This is the foot of a small climbing toy. It sits on a bent wire leg and swings round an axle, so the toy walks on it like a wheel with one spoke. Distances are in mm along the leg from the axle's centre.

- The leg is 1.5 round wire. It leaves a bend at 1.8 and runs straight to 7. From 5 to 7 it is flattened to 2.4 wide and 0.8 thick, with tapered corners at the tip.
- The foot must grip desks, paper and skin without scratching, and reach about 12 from the axle to get over an 8 mm step.
- The next axle is 21 away. Its identical foot turns the same way a quarter turn behind, and may be 8° out of phase. They must not touch.
- It carries the whole toy, 0.73 N. It must not turn on the leg or walk off it.
- It is pushed on by hand, without glue. 240,000 a year.

Grip and bare skin call for a soft rubbery foot, and 240,000 a year for a moulded one, so it is TPE.

The cuff runs along the leg and thickens from 3.8 mm at its mouth to 4.3 mm at the heel. At the heel the foot turns back by 80° on a smooth 2.4 mm bend and ends in a rounded toe, 4.3 mm thick. The toe sweeps a 12.5 mm radius and trails, so the foot rolls from heel to toe and doesn't stub. Neighbouring sweeps overlap, but a quarter turn apart the feet should pass about 1.3 mm clear and miss up to 16° out of phase.

The bore is 1.3 mm on 1.5 mm wire. It opens at the mouth to clear the leg's bend. Beyond 5 mm it widens into a pocket shaped like the flattened tip. The soft neck stretches over the tip and closes behind its square shoulders, which keeps the boot on, and the flat stops it turning. The mould's core strips out through the same neck.

The part in build123d (millimetres):

```python
"""Boot. The leg lies along X from the axle's centre, and the toe trails; the bore's neck closes behind the leg's spade."""

from math import cos, radians, sin, tan
from build123d import *

def polar(length, angle, start=(0, 0)):
    """The point that lies length away from start, at that angle."""
    return (start[0] + length * cos(radians(angle)), start[1] + length * sin(radians(angle)))


BOOT_PRESS = 0.2
WIRE_D = 1.5
LEG_LENGTH = 7
SWAGE_LENGTH, SWAGE_THICK, SWAGE_WIDTH, SWAGE_POINT = 2, 0.8, 2.4, 0.5  # a spade tip locks in the boot's pocket and stops it turning
BOOT_MOUTH, ANKLE, FOOT = 1, 8, 5.3  # neighbours pass 1.3 apart, and miss up to 16 degrees out of phase
FOOT_TURN = 80
HEEL_R = 2.4
CUFF_D, FOOT_D = 3.8, 4.3
BOOT_FLARE, BOOT_FLARE_DEPTH = 0.5, 0.8


def rounded_outline(corners):
    """A face through corners (x, y) or (x, y, radius)."""
    with BuildSketch(mode=Mode.PRIVATE) as outline:
        Polygon(*[c[:2] for c in corners], align=None)
        for x, y, *radius in corners:
            if radius and radius[0]:
                fillet(outline.vertices().sort_by_distance((x, y, 0))[0], radius[0])
    face = outline.face()
    return face if face.normal_at().Z > 0 else -face


SHANK = LEG_LENGTH - SWAGE_LENGTH


def spade():
    """A leg's flattened tip, along X: square shoulders behind, tapered in front."""
    half = SWAGE_WIDTH / 2
    with BuildPart(mode=Mode.PRIVATE) as tip:
        with BuildSketch(Plane.YZ.offset(SHANK)):
            SlotOverall(SWAGE_WIDTH, SWAGE_THICK)
        extrude(amount=SWAGE_LENGTH)
        with BuildSketch():
            Polygon((LEG_LENGTH, half - SWAGE_POINT), (LEG_LENGTH, half + SWAGE_POINT), (LEG_LENGTH - 2 * SWAGE_POINT, half + SWAGE_POINT), align=None)
            mirror(about=Plane.XZ)
        extrude(amount=SWAGE_THICK, both=True, mode=Mode.SUBTRACT)
    return tip.part


HEEL_LEAD = HEEL_R * tan(radians(FOOT_TURN / 2))
SHIN = ANKLE - HEEL_LEAD

instep, r, bore = FOOT - HEEL_LEAD, FOOT_D / 2, (WIRE_D - BOOT_PRESS) / 2
with BuildPart() as boot:
    with BuildSketch():
        add(rounded_outline([(BOOT_MOUTH, 0), (BOOT_MOUTH, CUFF_D / 2, 0.3), (SHIN, r), (SHIN, 0)]))
    revolve(axis=Axis.X)
    with BuildSketch(Plane.YZ.offset(SHIN)):
        Circle(r)
    revolve(axis=Axis((SHIN, -HEEL_R, 0), (0, 0, -1)), revolution_arc=FOOT_TURN)
    foot_start = polar(HEEL_LEAD, -FOOT_TURN, (ANKLE, 0))
    foot_way = (*polar(1, -FOOT_TURN), 0)
    with BuildSketch(Plane(foot_start, x_dir=foot_way, z_dir=(0, 0, 1))):
        with BuildLine():
            Polyline((instep + r, 0), (0, 0), (0, r), (instep, r))
            CenterArc((instep, 0), r, 0, 90)
        make_face()
    revolve(axis=Axis(foot_start, foot_way))
    with BuildSketch():
        Polygon((BOOT_MOUTH, 0), (SHANK, 0), (SHANK, bore), (BOOT_MOUTH + BOOT_FLARE_DEPTH, bore), (BOOT_MOUTH, bore + BOOT_FLARE), align=None)
    revolve(axis=Axis.X, mode=Mode.SUBTRACT)
    add(spade(), mode=Mode.SUBTRACT)

result = boot.part
```
